The magnetic circuit of a miniature solenoid needs a return path from the back of its fixed core to a steel plate at the front.

- The core's rear shoulder is 6.6 mm across, with a 3.1 mm pin that stands 0.9 mm behind it.
- The front plate is 12.08 mm wide, 6 mm high at its sides and 3.5 mm thick. Its near face lies 16.9 mm in front of the shoulder, its far face 20.4 mm.
- Coil and bobbin between them are 11.4 mm across.
- The path must hold itself on the plate until resin is moulded over everything. It may not reach the plate's far face, which stays bare.
- Room: 14.5 mm wide and 7 mm high, centred on the coil; a tube and terminals pass just outside.
- Flux: about 6.5 µWb, for a pull of 0.94 N on a 4.8 mm pole.
- Make 140,000 a year.

Sheet steel DC01 is magnetically soft and bends well, and a progressive die suits the quantity. The yoke is a U with two legs, one on each side of the coil. Each leg is 0.8 × 6 mm, so the two carry 6.5 µWb over 9.6 mm², about 0.7 T, well below saturation.

The legs stand 12.0 mm apart inside. They clear the 11.4 mm coil by 0.3 mm on each side and spring 0.04 mm per side onto the 12.08 mm plate. That grip holds the parts for overmoulding and closes the air gap there.

The legs are 20.4 mm long over the back. They lap the plate by 2.7 mm and end 0.8 mm short of its far face, so resin covers their tips. A 3.2 mm hole in the back centres on the core's pin. The inner bend radius equals the sheet's thickness.

The model, in FreeCAD:

```python
"""Yoke, standing on its back: z = 0 is the back's outer face, 0.8 behind the core's shoulder, and the legs rise toward the front plate.

The X constants are places along the coil's axis, counted from front to back; SEAM_X is the plate's far face.
"""

import FreeCAD as App
import Part
from FreeCAD import Vector

SEAM_X = 83.5
POLE_T = 3.5
CHEEK = 0.8
COIL_L = 14.7
COIL_X = SEAM_X + POLE_T + CHEEK
COIL_END = COIL_X + COIL_L
BOBBIN_END = COIL_END + CHEEK
CORE_LIP = 0.6
YOKE_T, YOKE_W, YOKE_H, YOKE_HOLE = 0.8, 13.6, 6, 3.2
YOKE_END = BOBBIN_END + CORE_LIP + YOKE_T


def span(u0, u1, v0, v1, r, h):
    """A block given by its edges in (y, z), h wide about x = 0, its lower corners rounded."""
    block = Part.makeBox(h, u1 - u0, v1 - v0, Vector(-h / 2, u0, v0))
    corners = [e for e in block.Edges
               if abs(e.CenterOfMass.x) < 1e-6 and abs(e.CenterOfMass.z - v0) < 1e-6]
    return block.makeFillet(r, corners)


YOKE_L = YOKE_END - SEAM_X - 0.8  # its legs end in the resin, 0.8 short of the plate's far face

yoke = span(-YOKE_W / 2, YOKE_W / 2, 0, YOKE_L, 2 * YOKE_T, YOKE_H)
yoke = yoke.cut(span(YOKE_T - YOKE_W / 2, YOKE_W / 2 - YOKE_T, YOKE_T, 2 * YOKE_L, YOKE_T, 2 * YOKE_H))
yoke = yoke.cut(Part.makeCylinder(YOKE_HOLE / 2, 3 * YOKE_T, Vector(0, 0, -YOKE_T)))

result = yoke.removeSplitter()
Part.show(result)
```
